Inside a 40 × 40 × 2 mm steel tube, something has to take the four M6 screws that hold a robot's column down. The screws come through the tube's top wall at 42 and 60 mm to each side of the middle, on its centre line. M6 × 16 screws pass an 8 mm plate and the 2 mm wall first. Each is pulled with about 480 N at worst, besides its tightening force. The tube's inner corners have a 2 mm radius, it is open at its ends until the base is welded, and its top wall also has two 8 mm holes, 20 mm to each side of the middle. Nobody can reach inside afterwards. 200 a year.

A 2 mm wall holds only two turns of an M6 thread, and loose nuts can't be held in a closed tube. One steel strip with all four threads solves both. It slides in from the tube's end and is plug welded through the two 8 mm holes.

The screws reach 16 − 8 − 2 = 6 mm past the wall. The strip is therefore 6 mm thick: one screw diameter of thread, all of it used. At 27 mm wide it lies on the flat of the wall, clear of the corner radii. It is 140 mm long, which leaves 10 mm beyond the outer threads.

S235 welds to the tube without trouble. The outline and the starting holes are laser cut, then the holes are tapped. The strip is the same both ways round, so it can't be put in wrongly.

The model, in OpenSCAD:

```openscad
// Foot nut strip.

$fn = 96;

FOOT_W = 140;
FOOT_BOLT_X = [-60, -42, 42, 60];
STRIP_W = 27;
STRIP_T = 6;
THREAD = 6;
eps = 0.01;

module hole(d, a, b) {
    translate([0, 0, a - eps])
        cylinder(d = d, h = b - a + 2 * eps);
}

// Welded inside a tube, so that the screws clamp solid metal; it runs along y.
module nut_strip(start, end, thread, spots) {
    difference() {
        translate([-STRIP_W / 2, start, 0])
            cube([STRIP_W, end - start, STRIP_T]);
        for (spot = spots)
            translate(spot)
                hole(thread, 0, STRIP_T);
    }
}

nut_strip(-FOOT_W / 2, FOOT_W / 2, THREAD, [for (x = FOOT_BOLT_X) [0, x, 0]]);
```
